- The spring that resists the shin as it rolls forward over a prosthetic foot. It should reach about 40 Nm at 5°, where a hard block takes over.
- Datum: the floor of its pocket, 24 mm ahead of the ankle's pivot and 16.5 mm below it.
- The pocket is a slot with round ends, 27 mm across the foot and 17.2 mm along it; its floor runs into the wall with a 2 mm radius. The wall is only 2.5 mm high toward the toes, about 8 mm at the round ends and about 9 mm toward the pivot.
- The hard block stands in the middle of the same pocket: a round-ended slot 20 × 10 mm, 18.5 mm high. The bumper must hold it.
- A flat metal face presses from above. At rest it is 20.6 mm up at the centre and rises 5° toward the toes; at full travel it lies level on the block.
- It should be lightly preloaded at rest, and stay put when the face lifts off.
- Works at every step, open to sweat and dirt. 3,000 a year.

40 Nm at a 24 mm lever is 1.67 kN, and the block leaves only a ring to carry it. Halfway up, that ring has about 217 mm², so the stress is 7.7 MPa. That asks for a hard elastomer: TPU of 95 Shore A, injection moulded.

The free height at the centre is 21.1 mm, 0.5 mm more than the gap, which gives the preload. Full travel squeezes it by 2.6 mm, or 12%. The top is cut at 5°, so it meets the face squarely at rest.

Just above its rounded foot it measures 27.3 × 17.5 mm, about 0.15 mm a side larger than the pocket, so it stays in when the face lifts. The round ends do the holding, up to about 7 mm, where the draft has used up the excess; toward the toes the wall ends level with the rounded foot and hardly grips. The hole matches the block and narrows upward by 0.5° to grip it. The foot's 2.5 mm radius clears the pocket's 2 mm corner, so the bumper stands on the floor. The outside has 2° of draft.

The model, in build123d:

```python
"""Front bumper."""

from build123d import *

TOE_UP = 5
DRAFT = 2
EDGE_R = 0.8
STOP_Z = 2
STRETCH = 0.5
FRONT_X, FRONT_FLOOR, FRONT_L = 24, -16.5, 17.2
FRONT_W, STOP_L, STOP_W, STOP_DRAFT = 27, 10, 20, 0.5
FRONT_FOOT_R = 2.5
STOP_H = STOP_Z - FRONT_FLOOR
FRONT_PRELOAD = 0.5
FRONT_AXIS = Pos(FRONT_X, 0, FRONT_FLOOR)
HOOD_FRAME = Rot(0, -TOE_UP, 0)

with BuildPart() as bumper:
    with BuildSketch():
        SlotOverall(FRONT_W + STRETCH, FRONT_L + STRETCH, rotation=90)
    extrude(amount=STOP_H + FRONT_L, taper=DRAFT)
    split(bisect_by=Plane(FRONT_AXIS.inverse() * HOOD_FRAME).offset(STOP_Z + FRONT_PRELOAD), keep=Keep.BOTTOM)
    fillet(bumper.faces().sort_by(Axis.Z)[-1].edges(), EDGE_R)
    fillet(bumper.edges().group_by(Axis.Z)[0], FRONT_FOOT_R)
    with BuildSketch():
        SlotOverall(STOP_W, STOP_L, rotation=90)
    extrude(amount=STOP_H + FRONT_L, taper=STOP_DRAFT, mode=Mode.SUBTRACT)

result = bumper.part
```
